- What it does: ties the two side rails of a robot's welded frame together and carries a sliding battery drawer.
- Rails: 25 mm square, centred 105 mm to each side of the middle. They lie on top of this part.
- Drawer: about 19 kg. It slides fore and aft on two pads, 30 × 19 mm, glued level with the rails' undersides at 70 mm to each side. Take the full 190 N on one member.
- Beside it: a drive motor whose side comes within 45 mm of the wheel axle's vertical plane. This part is centred 70 mm from that plane at one place and 75 mm at the other.
- Ends: suspension springs begin 125 mm from the middle. One close to each end pushes up on a bracket on the rail, 138 mm from the middle, with up to 300 N.
- Splashed from below. Two per robot, four a year.

The drawer pads need a flat seat at the same level as the rails' undersides, so a straight member with a flat top, passed under both rails, does both jobs. I saw it from 25 × 25 × 2 mm square tube in S235, with no further work.

At 235 mm it ends flush with the rails' outer faces, which gives a full-width weld and leaves 7.5 mm to the springs, 2 mm of it taken by the end plugs. Its 25 mm width keeps at least 12.5 mm from the motor.

Each pad brings 95 N at 35 mm from the rail's centre: 3.3 N m. Each spring pushes up with 300 N at 33 mm outside that centre, which bends the member the same way: 9.9 N m more. Together that is 13.2 N m on 1,228 mm³, or about 11 MPa. A lighter section would carry that, but the width also seats the 19 mm pads: they just fill the flat between the rounded corners.

The part in CadQuery (millimetres):

```python
"""Crossmember. It lies along z from one end, so the robot's middle is at half its length; any of its four sides can be the top."""

import cadquery as cq

TUBE, TUBE_WALL, TUBE_R = 25, 2, 3
RAIL_X = 105

length = 2 * RAIL_X + TUBE

bore = (
    cq.Workplane("XY")
    .rect(TUBE - 2 * TUBE_WALL, TUBE - 2 * TUBE_WALL)
    .extrude(length)
    .edges("|Z")
    .fillet(TUBE_R - TUBE_WALL)
)

piece = (
    cq.Workplane("XY")
    .rect(TUBE, TUBE)
    .extrude(length)
    .edges("|Z")
    .fillet(TUBE_R)
    .cut(bore)
)

result = piece
```
